- Carries the outer bearing and the shaft seal of a robotic mower's drive wheel, and fixes the gear motor to the chassis.
- Datum: gear motor face at z = 0, z outward along the 12 mm shaft.
- Gear motor: pilot 27.9 mm across and 2 mm high; four M4 threads on a 36 mm circle, on the x and y axes; screws M4 x 20.
- Bearing 6001 (12 x 28 x 8) rests on the pilot. Seal 12 x 22 x 7 goes outboard of it.
- Chassis pad: faces outward at z = -0.8, opening 43.7 mm, four 4.2 mm screws at x, y = ±20. A rubber gasket fills the 0.8 mm between, and must not be crushed further.
- Wheel hub turns from z = 21.7 outward.
- Wheel load acts at z = 31: 35 N steady, 800 N in a knock.
- Wet, muddy, 0 to 40 °C. 40,000 a year.

One piece has to hold bearing, seal, motor and chassis joint in line, so I mould it in glass-filled nylon, which stays stiff under the steady wheel load.

The flange is 52 mm square and 3.5 mm thick. Collars 0.8 mm high round its four screws meet the pad and set the gasket's gap. Four posts 12.5 mm high take the M4 screws, which then reach 7.5 mm into the motor.

A drafted bore can't grip a bearing evenly. I leave it about 0.3 mm clear all round and add eight straight ribs that stand 0.15 mm into the bearing's radius and crush as it is pressed in. A hard knock may crush them further; the bore then catches the ring. The bearing is trapped between the pilot and a shoulder at z = 10.

The seal's seat starts at z = 12 and has a lead-in. The housing ends at 19.3, 2.4 mm short of the hub.

The model, in CadQuery:

```python
"""Bearing housing."""

import math
import cadquery as cq

WALL = 3.5  # of the housings
DRAFT = 1
DRIVE_COLLAR = (7.4, 0.8)  # round each screw; they set the gasket's squeeze to a fifth
GEARBOX_PCD = 36
DRIVE_SCREW, DRIVE_FLANGE = 20, 26  # half pitch of the four screws, half width of the flange
BEARING = (12, 28, 8)  # 6001
HOUSING_POSTS, PILOT_L = 12.5, 2
CRUSH_RIB = 0.15
SEAL_OD, SEAL_W = 22, 7  # DIN 3760 seal 12 x 22 x 7
BOSS = {4.2: (8.5, 3.3, 4.8), 2.9: (6.4, 2.3, 3.3), 2.2: (4.8, 1.75, 2.6)}


def tan(degrees):
    return math.tan(math.radians(degrees))


def posts(points, z0, z1, d, draft=0.5):
    """Bosses, pins or holes from their root at z0 to their tip at z1, where they are d across."""
    length = abs(z1 - z0)
    cone = cq.Solid.makeCone(
        d / 2 + length * tan(draft), d / 2, length,
        cq.Vector(0, 0, z0), cq.Vector(0, 0, math.copysign(1, z1 - z0)),
    )
    return cq.Workplane("XY").pushPoints(points).eachpoint(lambda loc: cone.moved(loc))


DRIVE_SCREWS = [(a * DRIVE_SCREW, b * DRIVE_SCREW) for a in (1, -1) for b in (1, -1)]
GEARBOX_SCREWS = [(GEARBOX_PCD / 2, 0), (0, GEARBOX_PCD / 2), (-GEARBOX_PCD / 2, 0), (0, -GEARBOX_PCD / 2)]

bore, outer, wide = BEARING
seat = PILOT_L + wide

flange = cq.Sketch().rect(2 * DRIVE_FLANGE, 2 * DRIVE_FLANGE).vertices().fillet(6)
housing = (
    cq.Workplane("XY")
    .placeSketch(flange)
    .extrude(WALL, taper=DRAFT)
    .union(posts([(0, 0)], 1, HOUSING_POSTS - 0.5, outer + 6))
    .union(posts([(0, 0)], 1, seat + 2.3 + SEAL_W, SEAL_OD + 5.4))
    .union(posts(GEARBOX_SCREWS, 1, HOUSING_POSTS, 8.6))
    .union(posts(DRIVE_SCREWS, 1, -DRIVE_COLLAR[1], DRIVE_COLLAR[0]))
)

seats = (
    cq.Workplane("XZ")
    .polyline([
        (0, -1),
        (outer / 2 + 0.4, -1),
        (outer / 2 + 0.25, seat),
        (9.8, seat),
        (9.8, seat + 2),
        (SEAL_OD / 2, seat + 2),
        (SEAL_OD / 2, seat + 1.6 + SEAL_W),
        (SEAL_OD / 2 + 0.6, seat + 3.3 + SEAL_W),
        (0, seat + 3.3 + SEAL_W),
    ])
    .close()
    .revolve(360, (0, 0, 0), (0, 1, 0))
)
housing = housing.cut(seats)

# straight crush ribs in the drafted bore
crest = (
    cq.Workplane("XZ")
    .polyline([
        (outer / 2 + 0.5, 0.5),
        (outer / 2 - CRUSH_RIB, PILOT_L),
        (outer / 2 - CRUSH_RIB, seat + 0.5),
        (outer / 2 + 0.5, seat + 0.5),
    ])
    .close()
    .extrude(1, both=True)
)
foot = 0.8 - (seat + 1) * tan(DRAFT)
flanks = (
    cq.Workplane("YZ", origin=(10, 0, 0))
    .polyline([(-foot, 0), (foot, 0), (0.8, seat + 1), (-0.8, seat + 1)])
    .close()
    .extrude(10)
)
rib = crest.intersect(flanks)
for k in range(8):
    housing = housing.union(rib.rotate((0, 0, 0), (0, 0, 1), 22.5 + 45 * k))

housing = housing.cut(posts(GEARBOX_SCREWS, HOUSING_POSTS + 1, -1, 4.3))
drive_holes = (
    cq.Workplane("XY", origin=(0, 0, -1))
    .pushPoints(DRIVE_SCREWS)
    .circle(BOSS[4.2][2] / 2)
    .extrude(WALL + 2)
)
housing = housing.cut(drive_holes)

result = housing
```
